- Holds the low side of a tilted drum down to a strap across the machine's frame.
- Datum: the strap's top face; the strap is 3 mm thick.
- Above it, a stud on the drum has a neck 7 mm across and 10.5 mm long. The neck's axis is 58.5 mm up and slopes at 27°.
- The strap has a 5.5 mm hole, 6.5 mm to one side of the neck's axis.
- A plain M5 nut above the strap and a lock nut below it fix the height, so that tightening doesn't pull on the drum.
- Pull: about 90 N when someone presses on the drum's far edge.
- It must unhook with the nuts off.
- One per machine, 200 a year, in damp air.

A J-shaped hook can be dropped over the neck and needs no loose pin. I bend it cold from 5 mm mild steel rod, round a mean radius of 6.5 mm. The opening is then 8 mm for the 7 mm neck, and the shank comes down in line with the strap's hole. A 10 mm tail keeps the hook from slipping off.

The shank is 72 mm long below the bend's centre, which takes it about 10 mm past the strap, enough for the lock nut. The M5 thread is 30 mm long, so both nuts have travel for setting the height.

The pull acts 6.5 mm beside the shank. At the thread's 4 mm core, that gives 90 × 6.5 / 6.4 + 90 / 12.7, about 100 MPa, under half the yield stress. Zinc plating protects the thread, which paint would clog.

CAD program (OpenSCAD, mm):

```openscad
// Tail hook. The shank goes down z from the origin, which is level with the
// bend's centre, 58.7 above the strap's top face.

$fn = 96;

HOOK_D = 5;
J_R = 6.5;
J_TAIL = 10;
TAIL_HOOK_L = 72;
eps = 0.01;

// Straight wire down z from the origin, run into the bend by eps.
module leg(length, d) {
    translate([0, 0, -length])
        cylinder(h = length + eps, d = d);
}

// Half turn over the top, centred on the origin in the XZ plane.
module bend(r, d) {
    rotate([90, 0, 0])
        rotate_extrude(angle = 180)
            translate([r, 0])
                circle(d = d);
}

union() {
    leg(TAIL_HOOK_L, HOOK_D);
    translate([-J_R, 0, 0])
        bend(J_R, HOOK_D);
    translate([-2 * J_R, 0, 0])
        leg(J_TAIL, HOOK_D);
}
```
